- A coil of steel water tube winds and unwinds round a robot's elbow. This part guards its outer side and keeps the turns from slipping off.
- Datum: the coil's axis.
- As the elbow moves, the coil's outside varies from 219 to 244 mm.
- Three studs carry the part, on a 140 mm circle at 15°, 135° and 255°. Each has a 20 mm shoulder to rest on, then an M12 end 20 mm long.
- The studs take dome nuts whose thread is 14.4 mm deep.
- The load is small: the coil weighs under 1 kg and rubs now and then.
- Spray with garnet reaches it from all sides.
- Needed: 150 a year.

This is a flat ring, so it is laser cut from S235 plate and painted; 150 a year would not repay a pressing tool.

The outside is 244 mm, the coil's widest. A smaller ring would let the outer turns slip past its edge when the coil opens.

The dome nuts set the thickness. With 8 mm of plate, 12 mm of thread enters each nut, and the nut clamps the plate before it bottoms. A 5 mm plate would leave 15 mm of thread, and a nut 14.4 mm deep would bottom on the stud and leave the ring loose.

The stud holes are 13.5 mm, which takes up small errors between three studs and still leaves a seat on their 20 mm shoulders. A 110 mm hole in the middle saves weight at the elbow. It keeps 8 mm of plate inside each stud hole. The ring weighs about 2.3 kg.

The model, in CadQuery:

```python
"""Coil cheek."""

import cadquery as cq

CLEARANCE = {3: 3.4, 4: 4.5, 5: 5.5, 6: 6.6, 8: 9, 10: 11, 12: 13.5, 16: 17.5, 20: 22}

CARRIER_T = 8
CHEEK_D, CHEEK_HOLE = 244, 110
STUDS = dict(radius=70, startAngle=15, angle=360, count=3)

result = (
    cq.Workplane("XY")
    .circle(CHEEK_D / 2)
    .circle(CHEEK_HOLE / 2)
    .extrude(CARRIER_T)
    .faces(">Z")
    .workplane(origin=(0, 0, CARRIER_T))
    .polarArray(**STUDS)
    .hole(CLEARANCE[12])
)
```
